- Fixes one side of a sheet-metal hood to the steel deck of a rock breaker's base.
- The hood's side sheet is 2.5 thick and 815 long, and stands upright on the deck. The part joins it along its outer face.
- The deck is 12 thick, with two M12 tapped holes for each side, 540 apart and 22.5 out from the sheet. The bolts are M12 × 20.
- The hood weighs 36 kg and is shaken by a hammer at about five blows a second; reckon with 5 g.
- The crew takes the hood off for service, in dust and water.
- 120 a year.

A 2.5 mm sheet can't be bolted down by its own edge for long under this shaking. A flat bar outside it spreads the hold: 620 long, over three quarters of the sheet, and 40 past each bolt.

It is 45 wide, which puts the bolts on its middle line and leaves about 12 between a bolt's head and the sheet.

At 5 g the hood pulls with 1.8 kN, or 0.44 kN a bolt. On a lever of 22.5 that bends a 45 mm length of the 6 mm plate to 37 MPa. Six millimetres also leaves 14 of the bolt, enough to fill the deck's 12 mm of thread.

The holes are 13.5, since a welded hood never lands exactly on four threads. S235 is enough, cut by laser with its holes, then edge-broken and painted.

The part in CadQuery (millimetres):

```python
"""Hood foot."""

import cadquery as cq

HOOD_FOOT_L = 620
HOOD_FOOT_W = 45
HOOD_FOOT_T = 6
HOOD_BOLT_PITCH = 540

result = (
    cq.Workplane("XY")
    .box(HOOD_FOOT_L, HOOD_FOOT_W, HOOD_FOOT_T, centered=(True, True, False))
    .edges("|Z")
    .fillet(3)
    .faces(">Z")
    .workplane(origin=(0, 0, HOOD_FOOT_T))
    .pushPoints([(-HOOD_BOLT_PITCH / 2, 0), (HOOD_BOLT_PITCH / 2, 0)])
    .hole(13.5)
)
```
